A cable clamp on top of a lifting magnet has to hold the cable in line with an outlet whose axis is 36 mm above the steel top plate. The clamp's saddle puts the cable's axis 11 mm above the face that it is bolted to; its feet reach 33 mm to either side of the cable and are 25 mm wide, and its two M6 bolts, 24 mm to either side, reach 9.3 mm below that face. What is needed is the support between saddle and top plate: it takes the bolts' full tightening and any tug on the cable, stays on the magnet for life in the open, and is made 200 times a year.

The height follows from the two axes: 36 − 11 = 25 mm. A solid block of S235 does the job, sawn from 40 × 25 mm flat bar and welded down all round, so that a tug on the cable goes straight into the top plate.

It is 66 mm long, the full span of the saddle's feet, so they lie flat over their whole length. The 40 mm width leaves 7.5 mm beyond the feet on each side.

The two M6 threads are 48 mm apart and 14 mm deep, more than the 9.3 mm the bolts need, so they can't bottom before they clamp. The core holes stop at 19 mm. That leaves 6 mm of steel below, and no path for water into the magnet.

The model, in OpenSCAD:

```openscad
// Clamp pad.

$fn = 96;

M6 = 6;
M6_CORE = 5;
TAP_DEPTH = 14;
DRILL_DEPTH = 19;
PAD_L = 40;
PAD_W = 66;
PAD_T = 25;
SADDLE_HOLES = 48;

eps = 0.01;

// Origin at the mouth of the hole, which runs down -Z.
module tapped_hole() {
    translate([0, 0, -DRILL_DEPTH])
        cylinder(d = M6_CORE, h = DRILL_DEPTH + eps);
    translate([0, 0, -TAP_DEPTH])
        cylinder(d = M6, h = TAP_DEPTH + eps);
}

difference() {
    translate([-PAD_L / 2, -PAD_W / 2, 0])
        cube([PAD_L, PAD_W, PAD_T]);

    for (y = [-SADDLE_HOLES / 2, SADDLE_HOLES / 2])
        translate([0, y, PAD_T])
            tapped_hole();
}
```
